Frozen tissue sticks to the face of this 30 mm disc while a microtome cuts it, and the disc moves by gloved hand from a freezing shelf to a cooled head. The head has a flat front with a bore 8 mm wide and 13.5 mm deep, where a thumb screw presses sideways 6 mm behind the front; the shelf is 16 mm thick with 8.2 mm through holes. Cutting pushes with 20 N across the disc's axis, up to 20 mm ahead of its face, at down to -40 °C; the disc is cleaned with 70% ethanol, and 400 a year are supplied, one with each machine.

The disc has to pass cold quickly from shelf or head into the tissue, so it is aluminium, turned in one piece with its stem.

The stem is 7.95 mm thick, 0.05 mm under the head's bore, so it slides in by hand and tilts little before the screw grips. At 13 mm long it ends 0.5 mm short of the bore's bottom. The disc's back therefore seats flat on the head, which steadies it and carries the cold across.

The root of the stem is the weakest section. With a 5 mm thick disc, 20 N acts 25 mm ahead of it: 500 N mm / (π x 7.95³ / 32) = 10 MPa, little for this alloy. The 5 mm rim is also what gloved fingers hold.

The face is plain, with a 0.5 mm chamfer round its rim. Another at the stem's end helps it into its holes.

The part in FreeCAD (millimetres):

```python
"""Specimen disc."""

import FreeCAD as App
import Part
from FreeCAD import Vector

STEM = 8


def turned(*points):
    """Revolves an outline of (radius, z) about z."""
    outline = [Vector(r, 0, z) for r, z in points]
    face = Part.Face(Part.makePolygon(outline + outline[:1]))
    return face.revolve(Vector(0, 0, 0), Vector(0, 0, 1), 360)


def shaft(start, *steps, edge=0.5):
    """Steps of (diameter, end) along z, with both ends chamfered."""
    ends = [start, *(z for _, z in steps)]
    line = [(d / 2, z) for (d, _), a, b in zip(steps, ends, ends[1:]) for z in (a, b)]
    (r0, z0), (r1, z1) = line[0], line[-1]
    return turned((0, z0), (r0 - edge, z0), (r0, z0 + edge), *line[1:-1], (r1, z1 - edge), (r1 - edge, z1), (0, z1))


disc = shaft(-13, (STEM - 0.05, 0), (30, 5))

result = disc
Part.show(result)
```
